Each arm of a crawler's camera fork has a flat outer face, 48 mm wide and tapering to a round end of 21.5 mm radius about the tilt axis, that needs a watertight cover good for 10 m. Datum: the tilt axis on that face. A slot-shaped room of 15.5 mm radius runs from the axis to 53.5 mm behind it; an O-ring lies in the face, 2 mm outside that room. Posts 25 and 46 mm behind the axis stand 2.2 mm proud and have M2.5 threads. On one arm gears stand 1.9 mm proud in the room, and a 3 mm pin, 4.4 mm proud, circles the axis at 8.5 mm radius; it points rearward when the camera looks ahead, and must be stopped just past 145° each way against 0.7 N m. On the other arm, wires twist there and need 5 mm of depth. One design fits both; 600 yearly.

The cover is milled from aluminium 6061-T6 plate and hard anodised. It is 8 mm high: 5 mm of room at the tilt axis for pin or wires, and a 3 mm roof. A 6 mm radius round the top keeps it from snagging. The foot is at most 47 mm wide and covers the O-ring's groove all round.

Over the gears the pocket is 2.4 mm deep. That clears them by 0.5 mm and the posts by 0.2 mm, so the cover seats on its rim alone and squeezes the O-ring fully. The gap at each post would leak along the screw, so a small counterbore there takes an O-ring of its own.

A lug of 3.8 mm radius, 10 mm ahead of the axis, is left standing in the deeper room. The pin meets it at 148° each way with 0.7 / 0.0085 = 82 N. The countersunk screws sit in a flat recess 1 mm deep.

CAD program (build123d, mm):

```python
"""Cover of a cheek, which is an arm of the fork. X across the cheek, Y forward, Z outward from its seat; the tilt axis is at X = 0, Y = 100."""

import math
from build123d import *

TILT_AT = 100
FORK_X = 32.5
CHEEK_R, COVER, COVER_REAR, COVER_ROUND = 21.5, 8, 20, 6
FINE = 0.5
TILT_IDLER_TEETH = 42
TILT_TEETH = 58
TILT_IDLER_2 = TILT_AT - FINE * (TILT_TEETH + TILT_IDLER_TEETH) / 2
TILT_IDLERS = (TILT_IDLER_2 - FINE * TILT_IDLER_TEETH, TILT_IDLER_2)
TRAIN_ROOF = 34.7
TRAIN_R = 15.5
TRAIN_REAR = 46.5
POST_RELIEF, POST_RING = 0.2, 0.8  # a cover seats on its rim alone, clear of the posts; room of the O-ring on each post
TILT_LUG = (10, 3.8)
CLEAR = {2: 2.4, 2.5: 2.9, 3: 3.4, 4: 4.5, 5: 5.5}


def sin(a):
    return math.sin(math.radians(a))


def on(face, level, points=((0, 0),)):
    """Places on the face that looks along an axis, at that level; points give the other two coordinates, in the order x, y, z."""
    turn = {"+X": (0, 90, 0), "-X": (0, -90, 0), "+Y": (-90, 0, 0), "-Y": (90, 0, 0), "+Z": (0, 0, 0), "-Z": (180, 0, 0)}[face]
    k = "XYZ".index(face[1])
    return [Pos(*p[:k], level, *p[k:]) * Rot(*turn) for p in points]


def turned(profile):
    """The solid of a closed (radius, z) profile about Z."""
    return Solid.revolve(Face(Wire.make_polygon([(r, 0, z) for r, z in profile])), 360, Axis.Z)


def cut(places, *profile):
    """Sinks a round hole at each place: (diameter, depth) from the mouth down."""
    steps = [(d / 2, -depth) for d, depth in profile]
    with Locations(*places):
        add(turned([(0, steps[0][1]), *steps, *([(0, steps[-1][1])] if steps[-1][0] else [])]), mode=Mode.SUBTRACT)


def drill(places, d, depth):
    cut(places, (d, 0), (d, depth))


def countersink(places, m, depth):
    """For ISO 10642."""
    cut(places, (2.24 * m, 0), (CLEAR[m], (2.24 * m - CLEAR[m]) / 2), (CLEAR[m], depth))


def belt(*circles):
    """The face inside a taut line round circles (x, y, radius), anticlockwise; a negative radius lies outside, 0 is a corner."""
    runs = []
    for (x0, y0, r0), (x1, y1, r1) in zip(circles, circles[1:] + circles[:1]):
        a = math.atan2(y1 - y0, x1 - x0) - math.asin(max(-1, min(1, round((r1 - r0) / math.hypot(x1 - x0, y1 - y0), 12)))) - math.pi / 2
        runs.append((Vector(x0 + r0 * math.cos(a), y0 + r0 * math.sin(a)), Vector(x1 + r1 * math.cos(a), y1 + r1 * math.sin(a)), a))
    edges = []
    for (x, y, r), (_, arrive, a0), (leave, end, a1) in zip(circles, runs[-1:] + runs, runs):
        if r:
            half = a0 + ((a1 - a0) % math.tau if r > 0 else -((a0 - a1) % math.tau)) / 2
            edges.append(Edge.make_three_point_arc(arrive, (x + r * math.cos(half), y + r * math.sin(half)), leave))
        if (end - leave).length > 1e-4:
            edges.append(Edge.make_line(leave, end))
    return Face(Wire(edges))


def rounded(*corners):
    """The face of an anticlockwise polygon whose corners (x, y, radius) are rounded."""
    circles = []
    for before, (x, y, r), after in zip(corners[-1:] + corners, corners, corners[1:] + corners[:1]):
        u, v = (Vector(p[0] - x, p[1] - y).normalized() for p in (before, after))
        centre = Vector(x, y) + (u + v).normalized() * (r / sin(u.get_angle(v) / 2)) if r else Vector(x, y)
        circles.append((centre.X, centre.Y, r if v.cross(u).Z > 0 else -r))
    return belt(*circles)


def oblong(x0, x1, y0, y1, r):
    return rounded((x0, y0, r), (x1, y0, r), (x1, y1, r), (x0, y1, r))


def pad(face, plane, low, high, mode=Mode.ADD):
    """Extrudes a flat outline between two levels of a plane."""
    add(Solid.extrude(plane.offset(low) * face, plane.z_dir * (high - low)), mode=mode)


def pocket(face, plane, low, high):
    pad(face, plane, low, high, Mode.SUBTRACT)


def train_line(more):
    """The room under a cheek's cover, seen along the tilt axis."""
    return belt((0, TRAIN_REAR, TRAIN_R + more), (0, TILT_AT, TRAIN_R + more))


roof = TRAIN_ROOF + POST_RELIEF - FORK_X
with BuildPart() as cover:
    pad(belt((-12.5, COVER_REAR + 11, 11), (12.5, COVER_REAR + 11, 11), (0, TILT_AT, CHEEK_R)), Plane.XY, 0, COVER)
    fillet(faces().sort_by(Axis.Z)[-1].edges(), COVER_ROUND)
    pocket(oblong(-12, 12, 47, 82, 4.1), Plane.XY, COVER - 1, COVER)
    pocket(train_line(0), Plane.XY, 0, roof)
    # Room for the camera's wires to wind up, or for the stop pin; the lug is its stop
    pocket(belt((0, 0, 11), (5.9, 8.8, 2), (0, TILT_LUG[0], -TILT_LUG[1]), (-5.9, 8.8, 2)).moved(Pos(0, TILT_AT)), Plane.XY, 0, 5)
    drill(on("-Z", roof, [(0, y) for y in TILT_IDLERS]), 5.3, POST_RING - POST_RELIEF)  # O-ring round each screw
    countersink(on("+Z", COVER - 1, [(0, y) for y in TILT_IDLERS]), 2.5, COVER - 1)

result = cover.part
```
